Something has to pull a gripper's shank tight into a robot's platform from above. It moves with the platform at 5 g.

From the platform's top face, upward: the shank has an M20 × 1.5 thread from −1 to 10 mm and is 14 mm thick beyond it. A hose fitting sits on its end at 30 mm. The platform's bore is 28 mm. The top is flat out to 60 mm across, and tools reach it only from above. Below, the shank's 32 mm shoulder bears 37 mm under the datum.

The gripper pushes sideways with 250 N, 46 mm below that shoulder. The joint is set with threadlocker and opened seldom. Two hundred a year.

The side push tries to tip the shank about its shoulder's edge. The pull that has to resist it is 250 × 46 / 16 = 720 N, a small load for an M20 thread, so aluminium is enough and saves moving mass. The nut is turned from 6061.

It is 9 mm thick: six turns of thread, and 1 mm less than the thread that stands above the platform. The outside is 46 mm across. That leaves a bearing ring about 8.5 mm wide round the 28 mm bore and stays inside the flat.

Bearing face and thread are cut in one chucking, so the face pulls up square and doesn't bend the shank.

A hexagon of this size would need a large spanner from the side. Two 4 mm holes on radius 17 take a pin spanner from above instead.

CAD program (FreeCAD, mm):

```python
"""Stub nut."""

import FreeCAD as App
import Part
from FreeCAD import Vector

STUB_D = 20
NUT_D, NUT_T, NUT_PIN_D, NUT_PIN_R = 46, 9, 4, 17

r = NUT_D / 2
ring = Part.makeCylinder(r, NUT_T)
ring = ring.makeChamfer(0.5, [e for e in ring.Edges if isinstance(e.Curve, Part.Circle)])
ring = ring.cut(Part.makeCylinder(STUB_D / 2, NUT_T + 2, Vector(0, 0, -1)))
for x in (-NUT_PIN_R, NUT_PIN_R):  # for a pin spanner
    ring = ring.cut(Part.makeCylinder(NUT_PIN_D / 2, NUT_T + 2, Vector(x, 0, -1)))

result = ring
Part.show(result)
```
